Design the joint between a robot's leg post and the bracket of its wheel drive. Origin: centre of the post's lower end; x toward the wheel, y forward, z up.

- Post: 35 mm square stainless tube, 3 mm wall, standing on this part. Water that enters it must get out.
- Bracket: aluminium, its top face at z -15, from x 18 to 54 and y -35 to 35. It has M8 threads at x 27 and 45, y ±26, 20 mm deep.
- The wheel's inner face is at x 62.
- The drive must come off with hand tools and go back in the same place.
- Worst load: 600 N sideways at the ground, 285 mm below the bracket's top, with 454 N of wheel load 76 mm outside the bracket's middle.
- Mud, water and shaking.
- Ten a year.

The two loads can add up to 600 × 0.285 + 454 × 0.076 = 206 N m. A block of 304, 78 x 70 x 18 mm, carries this from the post to the bracket and can be welded to the tube. It is sawn from flat bar and milled.

Outside x 18 the underside is cut back by 3 mm. The bracket's edge meets that shoulder, so a new drive sits square and at the same distance from the post. At the shoulder the wheel load's lever is 94 mm, and the remaining 15 mm sees about (600 × 285 + 454 × 94) / (70 × 15² / 6) = 81 MPa, against 205 MPa yield.

Four M8 screws at 11 kN keep the 36 mm deep joint shut up to 44 kN × 36 / 6 mm = 264 N m. They go in from above beside the post, in 14 mm counterbores 8 mm deep. That leaves 7 mm under the heads and lets M8 x 25 screws with locking washers reach 16 mm into the aluminium. A 6 mm hole under the post drains it.

The model, in CadQuery:

```python
"""Post foot. Its origin lies in its underside, 18 mm below the centre of the post's lower end."""

import cadquery as cq

M8_CLEAR = 9
SIDES = (1, -1)  # right, left; or front, rear
POST_X = 250
FOOT_H = 18
FOOT_W = 70
FOOT_IN = 24
FOOT_REBATE = 3
FOOT_SCREW_Y = 26
BRACKET_X = 268
BRACKET_T = 18
HEAD_T = 2 * BRACKET_T
HEAD_SCREWS = [(s * FOOT_SCREW_Y, z) for z in (BRACKET_T / 2, HEAD_T - BRACKET_T / 2) for s in SIDES]

FOOT_SEAT, FOOT_OUT, FOOT_BORE, FOOT_DRAIN = BRACKET_X - POST_X, BRACKET_X + HEAD_T - POST_X, (14, 8), 6
FOOT_SCREWS = [(FOOT_SEAT + z, y) for y, z in HEAD_SCREWS]

rebate = cq.Workplane("XY", origin=(FOOT_SEAT, 0, 0)).box(
    FOOT_OUT - FOOT_SEAT, FOOT_W, FOOT_REBATE, centered=(False, True, False)
)

foot = (
    cq.Workplane("XY", origin=(-FOOT_IN, 0, 0))
    .box(FOOT_IN + FOOT_OUT, FOOT_W, FOOT_H, centered=(False, True, False))
    .cut(rebate)
    .copyWorkplane(cq.Workplane("XY", origin=(0, 0, FOOT_H)))
    .pushPoints(FOOT_SCREWS)
    .cboreHole(M8_CLEAR, *FOOT_BORE)
    .pushPoints([(0, 0)])
    .hole(FOOT_DRAIN)  # drains the post
)

result = foot
```
